This bar sets the hip width on one side of a worn exoskeleton and carries 21 N m of twist, without play when locked. Datum: its hinge axis at the frame's middle height; x runs along the bar into the bridge.

Hinge end: a 5 mm upright pin in two bushes, 7 outside and 8 long, in a fork window 21 high; the frame is 12 thick and 40 high. The fork folds from -3 to 55 degrees; at both ends its ears meet the bar's shoulder, 4.8 from the pin's axis.

Bridge: starts at x = 9.8, is 101 long, and has a bore 13 high, centred 9.5 below the datum. The bore's rear wall is flat, its front wall slopes 15 degrees; they are 11.6 apart 6 mm above its middle and 8.4 apart 6 mm below. From above, an M5 knob with a 2.5 x 2 dog point presses at x = 20.3. From behind, an M3 screw tip reaches 0.8 into the bore at x = 16.3.

Travel is 60 in steps of 10. On the opposite side the bore lies 9.5 above the datum and slopes the same way. This side's knob crosses that upper bore, so the opposite bar must end within 97.8 of its own hinge. 3,000 of each a year.

Twist without play decides this bar. Its section is the bore's wedge, 12 high, with half a millimetre of room above and below: the knob drives it down until both flanks bear, and once released it lifts and slides.

At about 10 x 12 mm, 21 N m gives some 80 MPa in shear before holes and groove, so it is solid 7075. A forging brings the round hinge tongue, the 40 mm shoulder and the bar in one grain flow. It leaves 1 mm on the bar, enough to mill the wedge either way up, so one die serves both sides. Hard anodising protects the sliding flanks.

The bar reaches 97.5 mm from the hinge, which leaves about 27.7 mm in the bridge at full width. Seven 2.8 mm holes, 10 apart, take the dog point. A groove 4 wide and 1.3 deep meets the screw tip at both ends of travel. The root of the bar is rounded where it joins the shoulder.

The model, in FreeCAD:

```python
"""Lower width slide. The origin is the brief's datum; y points down and z to the rear."""

import math
import FreeCAD as App
import Part
from FreeCAD import Vector

DRAFT = 1.5
LEAD_IN = 0.3  # at the mouth of a seat
HIP_Y = 132
FRAME_H = 40
FRAME_T = 12
ARM_GAP = 0.5
ARM_PIN_X, LINK_L, LINK_HEADINGS = 30, 54, (30, 45)
WIDTH_TRAVEL, WIDTH_STEP = 60, 10  # a side: the hip actuators stand 264 to 384 apart
WINDOW_H = 21
KNUCKLE_PLAY = 0.5
SHOULDER = 4.8
FOLD_BUSH_D = 7
BRIDGE_WALL = 4
SLIDE_NECK, SLIDE_L, BAR_T, BAR_H, BAR_LEAD = 8.3, 97.5, 11.6, 12, 1
WEDGE, WEDGE_ROOM, FLANK_ROOT = 15, 0.5, 1.5  # slope of the front flank, room over and under the bar, radius at the neck
SLIDE_STOP_Y, STOP_GROOVE, STOP_GROOVE_R = 44, (4, 1.3), 1  # a screw's tip in a groove along the bar
KNOB_Y = 40
DOG_L = 2
INDEX_D = 2.8


def polar(r, angle, centre=(0, 0)):
    return (centre[0] + r * math.cos(math.radians(angle)), centre[1] + r * math.sin(math.radians(angle)))


def lean(height, angle=DRAFT):
    return height * math.tan(math.radians(angle))


ARM_Y = HIP_Y - ARM_GAP - FRAME_T / 2
FOLD_PINS = [(ARM_PIN_X, ARM_Y)]
for heading in LINK_HEADINGS:
    FOLD_PINS.append(polar(LINK_L, -heading, FOLD_PINS[-1]))
BRIDGE_X, SLIDE_Y = FOLD_PINS[-1]


def hole(at, along, d, depth, **more):
    """A drilled hole; more: countersink (its diameter), ream (the finished size)."""
    return {"at": Vector(at), "along": Vector(along), "d": d, "depth": depth, **more}


def lead_in(at, along, size, depth=1):
    """The countersunk mouth of a seat."""
    return hole(at, along, round(size - 0.2, 1), depth, countersink=round(size + 2 * LEAD_IN, 1))


def reamed(at, along, size, depth):
    return {**lead_in(at, along, size, depth), "ream": size}


def bush_seat(at, along, size, length):
    """A bore for two bushes, with a lead-in at each end."""
    return [reamed(at, along, size, length + 1.5), lead_in(Vector(at) + Vector(along) * length, Vector(along) * -1, size)]


def drilled(holes):
    """What the drills, reamers and countersinks take out."""
    cuts = []
    for h in holes:
        r, top = h["d"] / 2, h.get("ream", h["d"]) / 2
        wide, sink = h["depth"] - 0.5, h.get("countersink", 0) / 2
        mouth = [(0, -0.3), (sink, -0.3), (sink, 0), (top, sink - top)] if sink else [(0, -0.3), (top, -0.3)]
        step = [(top, wide), (r, wide)] if top > r else []
        cut = revolved([*mouth, *step, (r, h["depth"]), (0, h["depth"] + 0.6 * r)])
        cut.Placement = App.Placement(h["at"], App.Rotation(Vector(0, 0, 1), h["along"]))
        cuts.append(cut)
    return cuts


def profile(points, radii=None):
    """A closed outline, with a radius at each corner."""
    points = [Vector(x, y, 0) for x, y in points]
    radii = list(radii or ())
    radii += [0] * (len(points) - len(radii))
    corners = []
    for i, (point, r) in enumerate(zip(points, radii)):
        if not r:
            corners.append((point, None, point))
            continue
        back = (points[i - 1] - point).normalize()
        ahead = (points[(i + 1) % len(points)] - point).normalize()
        half = back.getAngle(ahead) / 2
        reach = r / math.tan(half)
        middle = point + (back + ahead).normalize() * (r / math.sin(half) - r)
        corners.append((point + back * reach, middle, point + ahead * reach))
    edges = []
    for i, (start, middle, end) in enumerate(corners):
        if middle is not None:
            edges.append(Part.Arc(start, middle, end).toShape())
        edges.append(Part.LineSegment(end, corners[(i + 1) % len(corners)][0]).toShape())
    return Part.Wire(edges)


def prism(wire, half):
    """An outline in XY, extruded by half to each side."""
    return Part.Face(wire).translated(Vector(0, 0, -half)).extrude(Vector(0, 0, 2 * half))


def revolved(points):
    """A section (radius, height) turned about z."""
    section = [Vector(r, 0, z) for r, z in points]
    face = Part.Face(Part.makePolygon(section + section[:1]))
    return face.revolve(Vector(0, 0, 0), Vector(0, 0, 1), 360)


def tub(rows, at=(0, 0)):
    """A ruled loft through rounded rectangles (height, width, depth, corner)."""
    wires = []
    for z, w, h, r in rows:
        wire = profile([(-w / 2, -h / 2), (w / 2, -h / 2), (w / 2, h / 2), (-w / 2, h / 2)], [r] * 4)
        wires.append(wire.translated(Vector(at[0], at[1], z)))
    return Part.makeLoft(wires, True, True)


def pad(w, h, r, z0, z1, at=(0, 0), draft=DRAFT):
    """A rounded block, w by h at z0, drafted toward z1."""
    less = lean(abs(z1 - z0), draft)
    return tub([(z0, w, h, r), (z1, w - 2 * less, h - 2 * less, max(r - less, 0.3))], at)


def knuckle_tongue():
    """The round tongue that lies between the ears of the fork before it."""
    half = (WINDOW_H - KNUCKLE_PLAY) / 2
    r, end = FRAME_T / 2, SHOULDER + 2
    y = -half - 1
    section = Part.Wire([
        Part.Arc(Vector(0, y, r), Vector(-r, y, 0), Vector(0, y, -r)).toShape(),
        Part.LineSegment(Vector(0, y, -r), Vector(end, y, -r)).toShape(),
        Part.LineSegment(Vector(end, y, -r), Vector(end, y, r)).toShape(),
        Part.LineSegment(Vector(end, y, r), Vector(0, y, r)).toShape(),
    ])
    tongue = Part.Face(section).extrude(Vector(0, 2 * (half + 1), 0))
    flank = lean(FRAME_T)
    sides = [(half, 0), (half - flank, FRAME_T), (flank - half, FRAME_T), (-half, 0), (flank - half, -FRAME_T), (half - flank, -FRAME_T)]
    sides = [Vector(-FRAME_T, y, z) for y, z in sides]
    drafted = Part.Face(Part.makePolygon(sides + sides[:1])).extrude(Vector(2 * FRAME_T, 0, 0))
    return tongue.common(drafted)


TONGUE_HOLES = bush_seat((0, (WINDOW_H - KNUCKLE_PLAY) / 2, 0), (0, -1, 0), FOLD_BUSH_D, WINDOW_H - KNUCKLE_PLAY)
BAR_Y, SLIDE_STOCK, BAR_ROOT = FRAME_H / 2 - BRIDGE_WALL - WEDGE_ROOM - BAR_H / 2, 1, (SLIDE_NECK + 0.1, 2.1)  # the bar is milled all round; place and radius of its root
GROOVE_ENDS = (SLIDE_Y - SLIDE_STOP_Y + 0.4, SLIDE_Y - SLIDE_STOP_Y + WIDTH_TRAVEL - 0.4)


def index_holes(up):
    """up: 1 on the left slide, whose y points up, and -1 on the right, lower one."""
    return [hole((SLIDE_Y - KNOB_Y + out, BAR_Y + up * BAR_H / 2, 0), (0, -up, 0), INDEX_D, DOG_L + 0.5) for out in range(0, WIDTH_TRAVEL + 1, WIDTH_STEP)]


def slide_forging():
    """Both hands come from it."""
    parts = []
    start = SHOULDER + 0.5
    length = SLIDE_L + SLIDE_STOCK - start
    for way in (1, -1):
        parts.append(pad(SLIDE_NECK - SHOULDER, FRAME_H, 1.2, 0, way * FRAME_T / 2, ((SLIDE_NECK + SHOULDER) / 2, 0)))
        parts.append(pad(length, BAR_H + 2 * SLIDE_STOCK, 1.5, 0, way * FRAME_T / 2, (start + length / 2, BAR_Y), 3))
    return knuckle_tongue().multiFuse(parts).removeSplitter()


def bar_surround():
    """What is milled off around the bar, seen from behind, with a lead-in at its tip and a round root."""
    (root, r), half = BAR_ROOT, BAR_H / 2
    side = [(root, half + 4), (root, half), (SLIDE_L - 2 * BAR_LEAD, half), (SLIDE_L, half - BAR_LEAD)]
    outside = [(root + SLIDE_L, BAR_Y - half - 4), (root + SLIDE_L, BAR_Y + half + 4)]
    return profile([(x, BAR_Y + y) for x, y in side] + [(x, BAR_Y - y) for x, y in side[::-1]] + outside, [0, r, 0, 0, 0, 0, r])


up = -1

slide = slide_forging()
slide = slide.cut(prism(bar_surround(), FRAME_T))
slide = slide.cut(Part.makeBox(SLIDE_L, FRAME_H, 2, Vector(SLIDE_NECK, -FRAME_H / 2, BAR_T / 2)))

# The sloping flank, in line with the hinge
flank = prism(profile([(SLIDE_NECK, 0), (2 * SLIDE_L, 0), (2 * SLIDE_L, -FRAME_T), (SLIDE_NECK, -FRAME_T)], [FLANK_ROOT]), BAR_H)
flank.Placement = App.Placement(Vector(0, BAR_Y, lean(BAR_H / 2, WEDGE) - BAR_T / 2), App.Rotation(Vector(1, 0, 0), 90 - up * WEDGE))
slide = slide.cut(flank)

(x0, x1), r = GROOVE_ENDS, STOP_GROOVE[0] / 2
floor = BAR_T / 2 - STOP_GROOVE[1]
slot = Part.Wire([
    Part.LineSegment(Vector(x0, BAR_Y - r, floor), Vector(x1, BAR_Y - r, floor)).toShape(),
    Part.Arc(Vector(x1, BAR_Y - r, floor), Vector(x1 + r, BAR_Y, floor), Vector(x1, BAR_Y + r, floor)).toShape(),
    Part.LineSegment(Vector(x1, BAR_Y + r, floor), Vector(x0, BAR_Y + r, floor)).toShape(),
    Part.Arc(Vector(x0, BAR_Y + r, floor), Vector(x0 - r, BAR_Y, floor), Vector(x0, BAR_Y - r, floor)).toShape(),
])
groove = Part.Face(slot).extrude(Vector(0, 0, STOP_GROOVE[1]))
groove = groove.makeFillet(STOP_GROOVE_R, [e for e in groove.Edges if e.BoundBox.ZMax < floor + 0.1])
slide = slide.cut(groove)

slide = slide.cut(drilled([*TONGUE_HOLES, *index_holes(up)]))

result = slide.removeSplitter()
Part.show(result)
```
